This piece is the lower case of a plug-in server power module and carries everything else. Datum: case front, centre line, underside; x right, y back, z up, in mm.
- Case 104.5 wide, 288 long, earthed. The bay takes a 4 x 20 key, 10 long, at the rear left foot.
- Lid top 1 thick, upper face at z 40.4, stepping down to 38.5 at y 55.6–57.5; at y 53–58.8 its edges are cut back to x ±51.1, between the walls.
- Lid flanges 1 thick, y 60–286, down to z 29.6, flush with the sides; M3 screws at y 68.7, 173.7, 278.7, z 33.2.
- Two 40 mm fans at x −13.8 and 29.7, z 20.2; the upright plate of their bracket ends at y 31.4, with M3 screws through the right wall at y 35.8, z 6.5 and 33.5.
- Front panel: 4 mm rivets at y 5.4, z 8 and 33.
- Latch: tooth at y 10.7–17.7, z 32.4–37.2, left; 2.4 rivets at y 30.7 and 38.8, z 35.3.
- Handle ends 1.5 thick plus 0.5 washer, pivots y −8, z 22.3; 150 N forward.
- Standoffs, 4.2 shank: (−15,258) (−15.5,213) (−17,162) (−43.5,45.5) (−44,106.8) (43.5,45.5) (43.5,153) (43.5,211.5) (±41.2,276).
- 30,000 yearly.

One folded sheet can give floor, walls, handle ears and key, so I use 1 mm zinc-plated DC01 from a progressive die, which 30,000 a year pays for.

The walls step in by 1 mm above z 27.5, so the lid's flanges finish flush. The fans reach from z 0.2 to 40.2, so the floor is cut away under them, back to y 31.6. That leaves 0.2 mm behind the bracket, and the cut edge backs it up.

Each ear folds into two leaves with 2 mm between them, room for the handle's end and its washer. The inner leaf has the thread. Half the pull, 75 N, crosses a neck of 7.6 x 1 mm: 10 MPa direct and 79 in bending, because it acts 1.25 mm inside the wall's middle and 0.6 above the neck's.

Collars 1.1 mm high give M3 screws 2.1 mm of thread. Outside heads sit in countersinks, so none stands proud. The left rear corner runs on 10 mm as the key.

The part in FreeCAD (millimetres):

```python
"""Tray."""

import FreeCAD as App
import Part
from FreeCAD import Vector
from math import radians, tan

WIDTH, LENGTH, FRONT_H, REAR_H = 104.5, 288, 40.4, 38.5
T, R = 1, 0.5  # sheet, inside bend radius
RELIEF = 1.2  # slit at the end of a bend
SIDE = WIDTH / 2
INSIDE = SIDE - T
WALL_X, WALL_TOP = SIDE - T / 2, FRONT_H - T
STEP_Y = 55.6  # the cover steps down here
SKIRT_Y = 60
SKIRT_END = 286
JOG_Z, JOG_ANGLE, JOG_TOP = 27.5, 30, 36.9
KEY_L, KEY_H, KEY_LIP = 10, 20, 4
WINDOW_X = -36
CORNER_R = 2
WALL_FOOT = 2
TRAY_SECTION = [(0, T / 2), (WALL_X, T / 2), (WALL_X, JOG_Z), (WALL_X - T, JOG_Z + T / tan(radians(JOG_ANGLE))), (WALL_X - T, JOG_TOP)]
FAN_DEPTH = 28
BOOT_T = 1.2
PIP_H = 0.6
PIP_SQUEEZE = 0.4
BRACKET_Y = T + FAN_DEPTH + BOOT_T + PIP_H - PIP_SQUEEZE
FLOOR_CUT_Y = BRACKET_Y + T + 0.2
M3 = 3
COLLAR_H = 1.1
SCREW_SINK = (5.4, 4, 90)
SIDE_SCREWS = [(y, 33.2) for y in (68.7, 173.7, 278.7)]
BRACKET_SCREWS = [(35.8, 6.5), (35.8, 33.5)]
PANEL_RIVETS, PANEL_SINK = [(5.4, 8), (5.4, 33)], (6.5, 4.1, 120)
LATCH_RIVETS, LATCH_SINK = [(30.7, 35.3), (38.8, 35.3)], (4.8, 2.5, 120)
EAR_L, EAR_W, EAR_Z, EAR_TOP = 12.5, 4, 17.9, 27.5
PIVOT_Y = -8
PIVOT_Z = 22.3
PEG_D, PEG_H, PEGS = 1.6, 0.5, [(-2.7, PIVOT_Z - 1.8), (-2.7, PIVOT_Z + 1.8)]  # two dimples, clear of the handle
EAR_SECTION = [(WALL_X, EAR_Z), (WALL_X, EAR_TOP - T / 2), (WALL_X - EAR_W + T, EAR_TOP - T / 2), (WALL_X - EAR_W + T, EAR_Z)]
LATCH_WINDOW_Y, LATCH_WINDOW_Z = (10.4, 18), (32, 38)
PLUG_Y = 276
PLUG_GUIDE_X = 41.2
STANDOFF_D = 4.2
EARTH_SCREWS = [(-15, 258), (-15.5, 213), (-17, 162)]
BOARD_SCREWS = EARTH_SCREWS + [(-43.5, 45.5), (-44, 106.8)] + [(43.5, y) for y in (45.5, 153, 211.5)]
PLUG_SCREWS = [(-PLUG_GUIDE_X, PLUG_Y), (PLUG_GUIDE_X, PLUG_Y)]


def on_wall(side, places, radius, length, depth=0):
    """Cylinders at places (y, z) on a side of the case, from so deep under its face; they run inwards."""
    return [
        Part.makeCylinder(radius, length, Vector(side * (SIDE - depth), y, z), Vector(-side, 0, 0))
        for y, z in places
    ]


def prism(points, way):
    return Part.Face(Part.makePolygon(points + points[:1])).extrude(way)


def edge_at(shape, middle):
    return min(shape.Edges, key=lambda e: e.CenterOfMass.distanceToPoint(middle))


def bent(section, start, end, t=T, r=R):
    """Sheet bent to a section (x, z) along its middle, from start to end along Y."""
    points = [Vector(x, start, z) for x, z in section]
    ways = [(b - a).normalize() for a, b in zip(points, points[1:])]
    normals = [Vector(-w.z, 0, w.x) for w in ways]
    mitres = [
        (m + n) * (t / 2 / (1 + m.dot(n)))
        for m, n in zip(normals[:1] + normals, normals + normals[-1:])
    ]
    left = [p + m for p, m in zip(points, mitres)]
    right = [p - m for p, m in zip(points, mitres)]
    sheet = prism(left + right[::-1], Vector(0, end - start, 0))
    for i in range(1, len(points) - 1):
        turns_left = normals[i - 1].cross(normals[i]).y < 0
        inner, outer = (left[i], right[i]) if turns_left else (right[i], left[i])
        for corner, radius in ((inner, r), (outer, r + t)):
            middle = corner + Vector(0, (end - start) / 2, 0)
            sheet = sheet.makeFillet(radius, [edge_at(sheet, middle)])
    return sheet


def countersink(body, side, places, sink, depth=T):
    d, hole, cone = sink
    holes = on_wall(side, places, hole / 2, depth)
    cones = [
        Part.makeCone(d / 2, 0, d / 2 / tan(radians(cone / 2)), Vector(side * SIDE, y, z), Vector(-side, 0, 0))
        for y, z in places
    ]
    return body.cut(holes + cones)


def tapped_collars(body, places, depth):
    collars = on_wall(1, places, (M3 + T) / 2, COLLAR_H, depth)
    holes = on_wall(1, places, M3 / 2, 2 * COLLAR_H, depth - COLLAR_H)
    return body.fuse(collars).cut(holes)


slit_z = JOG_Z - RELIEF
flange_outline = [(0, slit_z), (SKIRT_Y - RELIEF, slit_z), (SKIRT_Y - RELIEF, REAR_H - T), (STEP_Y + FRONT_H - REAR_H, REAR_H - T), (STEP_Y, WALL_TOP), (0, WALL_TOP)]
flange = prism([Vector(INSIDE, y, z) for y, z in flange_outline], Vector(T, 0, 0))
flange = flange.makeFillet(R, [edge_at(flange, Vector(WALL_X, 0, WALL_TOP))])
ear_neck = Part.makeBox(T, RELIEF, EAR_TOP - 2 * T - EAR_Z, Vector(INSIDE, -RELIEF, EAR_Z))
ear = bent(EAR_SECTION, -EAR_L, -RELIEF)
ear = ear.makeFillet(CORNER_R, [edge_at(ear, Vector(x, -EAR_L, EAR_Z)) for x in (WALL_X, WALL_X - EAR_W + T)])

half = bent(TRAY_SECTION, SKIRT_Y, SKIRT_END).multiFuse([
    bent([*TRAY_SECTION[:2], (WALL_X, slit_z)], 0, LENGTH),
    flange,
    ear_neck,
    ear,
]).removeSplitter()
half = tapped_collars(half, [(PIVOT_Y, PIVOT_Z)], EAR_W)
half = tapped_collars(half, SIDE_SCREWS, 2 * T)
half = countersink(half, 1, [(PIVOT_Y, PIVOT_Z)], SCREW_SINK)
half = countersink(half, 1, PANEL_RIVETS, PANEL_SINK)
half = half.fuse(on_wall(1, PEGS, PEG_D / 2, T + PEG_H))
half = half.cut(on_wall(1, PEGS, PEG_D / 2, PEG_H))

tray = half.multiFuse([
    half.mirror(Vector(0, 0, 0), Vector(1, 0, 0)),
    bent([(KEY_LIP - SIDE, T / 2), (-WALL_X, T / 2), (-WALL_X, KEY_H)], LENGTH, LENGTH + KEY_L),
]).removeSplitter()
tray = tray.cut(Part.makeBox(WIDTH, FLOOR_CUT_Y, WALL_FOOT, Vector(WINDOW_X, 0, 0)))
tray = tray.cut(
    Part.makeBox(
        T, LATCH_WINDOW_Y[1] - LATCH_WINDOW_Y[0], LATCH_WINDOW_Z[1] - LATCH_WINDOW_Z[0],
        Vector(-SIDE, LATCH_WINDOW_Y[0], LATCH_WINDOW_Z[0]),
    )
)
tray = countersink(tray, -1, LATCH_RIVETS, LATCH_SINK)
tray = countersink(tray, 1, BRACKET_SCREWS, SCREW_SINK)
tray = tray.cut([Part.makeCylinder(STANDOFF_D / 2, T, Vector(x, y, 0)) for x, y in BOARD_SCREWS + PLUG_SCREWS])

result = tray.removeSplitter()
Part.show(result)
```
